Six of these windings drive a three-phase motor, two in series to a phase. Each covers three neighbouring teeth at 0, 20 and 40 degrees, the middle one with reversed sense. x runs from the motor's axis along a tooth, y across it, z from the underside of the 8.4 mm steel.
- 20 turns a tooth, which the supply voltage fixes.
- 5.5 A crest continuously, 18.9 A for a second. At most 0.16 ohm a group at 20 °C.
- Insulated tooth: 2.95 mm wide. Wire may lie from x = 18.925 to 23.025. The caps add 0.5 mm at each end.
- The next tooth's coil begins at the line 10 degrees from the centreline.
- Resin reaches 2.9 mm below the steel. A board lies 3.5 mm above it, 1.0 thick, with 0.9 mm holes at (20.6, 1.9) from the first tooth and (20.67, 3.27) from the third.
- 30,000 a year.

Resistance and slot together settle the wire: 0.53 mm copper, 0.565 over its enamel. Sixty turns of about 31 mm make 1.86 m, or 0.145 ohm.

Seven turns at 0.58 mm pitch take 4.06 of the 4.10 mm along the tooth. The next layers have 5, 5 and 3 turns, each in the grooves of the one below, so a layer adds only 0.5 mm. The narrow last layer stays 0.09 mm inside the 10 degree line.

The wire steps from turn to turn on the upper head, where there is 3.5 mm of height against 2.9 below. That head tops out at 3.3 mm, and the lower one leaves about 0.3 mm for resin.

All three coils are wound from one length, so only two ends need soldering. Both rise through the board and stand 0.3 mm above it. Dipping them in hot solder strips the enamel and tins them.

The part in CadQuery (millimetres):

```python
"""Coil group."""

import math
import cadquery as cq

TEETH = 18
TOOTH_PITCH = 360 / TEETH
SHEET = 0.35
SHEETS = 24
STACK = SHEETS * SHEET
TOOTH_W = 2.7
TIP_X = 18.8
FILM = 0.125
CAP_H = 0.5
CAP_R = 0.2
WIRE = 0.565
WIRE_PITCH, LAYER_PITCH = 0.58, 0.5  # from turn to turn, and from a layer to the next in its grooves
LAYERS = [(0, 6), (5.5, 1.5), (2, 6), (4.5, 2.5)]  # first and last row of each, counted from the bore
CROSSINGS = [0] * 6 + [1, 1.8, 1, 1, 1, 2] + [2.8] * 4 + [3.8] * 3  # wires under each step from turn to turn, on the upper head
COIL_X = TIP_X + FILM + WIRE_PITCH / 2  # middle of the first turn
COIL_Y = TOOTH_W / 2 + FILM + WIRE_PITCH / 2
COIL_Z = CAP_H + WIRE_PITCH / 2
COIL_R, BEND_STEP = CAP_R + FILM + WIRE_PITCH / 2, 0.35  # bends of the first layer, and how they widen from layer to layer
LINK_Z = COIL_Z + CROSSINGS[-1] * WIRE_PITCH  # the start and the second link from coil to coil lie beside the last layer
LOW_LINK_Z, LINK_R = LINK_Z - WIRE_PITCH, 0.6  # the first link passes under the second; radius of their bends
START_LEAD = (20.6, 1.9)  # where the group's start passes the board, over its first tooth; the end rises straight from its slot
LEAD_PROUD = 0.3
POT_LOW, POT_HIGH = 2.9, 3.5
CORE_Z = POT_LOW
BOARD_Z = CORE_Z + STACK + POT_HIGH
BOARD_T = 1.0
TOP_Z = BOARD_Z + BOARD_T


def turned(point, angle):
    x, y, z = point
    c, s = math.cos(math.radians(angle)), math.sin(math.radians(angle))
    return (x * c - y * s, x * s + y * c, z)


def coil_corners(hand, entering=LINK_Z, leaving=LINK_Z):
    """One coil as corners (x, y, z, radius), z = 0 under the stack: four layers, each in the grooves of the one below.
    The wire steps to the next turn on the upper head. hand = 1 goes down on the +y side."""
    turns = [(first + math.copysign(k, last - first), layer) for layer, (first, last) in enumerate(LAYERS) for k in range(round(abs(last - first)) + 1)]
    heads = [STACK + COIL_Z + wires * WIRE_PITCH for wires in CROSSINGS]
    corners = []
    for k, (row, layer) in enumerate(turns):
        x, y, r = COIL_X + row * WIRE_PITCH, hand * (COIL_Y + layer * LAYER_PITCH), COIL_R + layer * BEND_STEP
        bottom = (-COIL_Z - layer * LAYER_PITCH, r)
        corners += [(x, y, *((heads[k - 1], r) if k else (STACK + entering, LINK_R))), (x, y, *bottom), (x, -y, *bottom),
                    (x, -y, *((heads[k], r) if k < len(heads) else (STACK + leaving, LINK_R)))]
    return corners


def wire_corners():
    """A group from end to end: down through the board, three coils with the middle one reversed, and up again."""
    top, link = TOP_Z + LEAD_PROUD - CORE_Z, STACK + LINK_Z
    first, second, third = coil_corners(-1, leaving=LOW_LINK_Z), coil_corners(1, entering=LOW_LINK_Z), coil_corners(-1)
    elbow = (COIL_X, turned(first[-1][:3], -TOOTH_PITCH)[1], STACK + LOW_LINK_Z, LINK_R)  # the first link runs in towards the bore, then across the second tooth in line with its first turn
    *wound, end = [(*turned(c[:3], tooth * TOOTH_PITCH), c[3]) for tooth, coil in enumerate([first, [elbow, *second], third]) for c in coil]
    return [(*START_LEAD, top, 0), (*START_LEAD, link, LINK_R), *wound, (*end[:2], top, 0)]


def bent_path(corners):
    """Straights and square bends through corners (x, y, z, radius)."""
    points = [cq.Vector(*c[:3]) for c in corners]
    edges, start = [], points[0]
    for before, corner, after, (*_, r) in zip(points, points[1:], points[2:], corners[1:]):
        back, on = (before - corner).normalized() * r, (after - corner).normalized() * r
        edges += [cq.Edge.makeLine(start, corner + back), cq.Edge.makeTangentArc(corner + back, back * -1, corner + on)]
        start = corner + on
    return cq.Wire.assembleEdges(edges + [cq.Edge.makeLine(start, points[-1])])


corners = wire_corners()
result = (
    cq.Workplane("XY", origin=corners[0][:3])
    .circle(WIRE / 2)
    .sweep(bent_path(corners), transition="transformed")
)
```
